Six legs return a small walking robot's current to a metal floor. This part joins them, so that a foot that loses contact doesn't stop its leg. It carries up to 1.3 A.

Datum: the leg wires' level on the centreline at the middle hips, y to the tail. The plastic body runs from y −30.5 to 29.5, with its underside at z −0.4 and its back at z 2.6. A groove 2 mm wide and 0.8 mm deep runs along the underside. Leg roots of 0.5 mm wire lie in it at x ±0.65, straight from 1 to 4.5 mm ahead of each hip (y −21, 0, 21), and are soldered on.

Ahead of the nose, a 0.5 mm earth wire comes up from below and needs a vertical solder lap of 3 mm, clear of the plastic. At y 23.5 a 0.9 mm hole leads up through the body, from a pocket that gives room for a bend: it runs from y 22 to 25, 2 mm wide and 1.4 mm deep from the underside; a test clip must find earth there, about 10 mm above the back. Make 20 a year.

The legs and the earth wire are soldered to this part, so I use copper wire, tinned. The roots leave 0.8 mm between them, and 0.8 mm wire fills that gap and lies flush with the underside. Over 60 mm it has about 2 milliohms, so 1.3 A loses only 3 mV.

Two bends of 1.2 mm radius do the rest. The front end runs 2.5 mm past the body and hangs down 5.5 mm. That gives the earth wire its 3 mm lap, with bare wire above it for a heat-sink clip, so the iron doesn't soften the plastic.

The tail turns up through the body and ends 10 mm above the back. It serves as the clip's earth pin, which saves a separate pin and its joint.

The model, in FreeCAD:

```python
"""Power bus."""

import math
import FreeCAD as App
import Part
from FreeCAD import Vector

BODY_T = 3
NOSE_Y = -30.5
HIP_Z = 27
BUS_D, BUS_R, BUS_NOSE, BUS_DROP = 0.8, 1.2, 2.5, 5.5
PIN_Y = 23.5
PIN_H = 10
BOTTOM = HIP_Z - BUS_D / 2
TOP = BOTTOM + BODY_T


def bus_corners():
    """Its nose hangs down ahead of the body; its tail rises through the body as the clip's earth pin."""
    return [Vector(0, y, z) for y, z in [(NOSE_Y - BUS_NOSE, -BUS_DROP), (NOSE_Y - BUS_NOSE, 0), (PIN_Y, 0), (PIN_Y, TOP + PIN_H - HIP_Z)]]


corners = bus_corners()

centre = []
here = corners[0]
for before, corner, after in zip(corners, corners[1:], corners[2:]):
    come, go = (corner - before).normalize(), (after - corner).normalize()
    half = come.getAngle(go) / 2
    back = BUS_R * math.tan(half)
    start, end = corner - come * back, corner + go * back
    middle = corner + (go - come).normalize() * (BUS_R / math.cos(half) - BUS_R)
    centre.append(Part.LineSegment(here, start).toShape())
    centre.append(Part.Arc(start, middle, end).toShape())
    here = end
centre.append(Part.LineSegment(here, corners[-1]).toShape())

profile = Part.Wire(Part.makeCircle(BUS_D / 2, corners[0], corners[1] - corners[0]))
result = Part.Wire(centre).makePipeShell([profile], True, False)
Part.show(result)
```
